- Guides a small steel piston so that it never touches its cylinder
- Piston: 7.6 mm across, with a groove 6.3 mm across its floor and 1.3 mm wide near each end
- Cylinder: 8 mm bore, hard anodised aluminium
- The ring must pass over the 7.6 mm end of the piston to reach its groove
- It lies on the pressure side of the seal, and air has to get by freely
- Side load up to about 15 N per ring, from gear mesh and drive
- Slides 4 mm each way, up to 120 cycles a minute, greased, −10 to 60 °C
- 20,000 a year

Low friction on an anodised bore and enough spring to snap on point to acetal, and 20,000 a year pay for a mould.

The outside is 7.9 mm, so the ring has 0.1 mm of play in the bore and stands 0.15 mm proud of the piston. That is its wear allowance before metal could touch. It is 1.2 mm wide in a 1.3 mm groove. Fifteen newtons over 7.9 × 1.2 mm is about 1.6 MPa, light work for acetal.

One split, 1 mm wide, does two jobs. It lets the ring open over the piston's end: the 0.8 mm wall bends from a mean radius of 3.55 to 4.2 mm, a strain of 1.7 percent, and it springs back. It also lets the air through to the seal.

CAD program (build123d, mm):

```python
"""Wear ring."""

from build123d import *

WEAR_D = 7.9
WEAR_BORE = 6.3
WEAR_W = 1.2
WEAR_SPLIT = 1

with BuildPart() as ring:
    with BuildSketch():
        Circle(WEAR_D / 2)
        Circle(WEAR_BORE / 2, mode=Mode.SUBTRACT)
        Rectangle(WEAR_D, WEAR_SPLIT, align=(Align.MIN, Align.CENTER), mode=Mode.SUBTRACT)
    extrude(amount=WEAR_W / 2, both=True)

result = ring.part
```
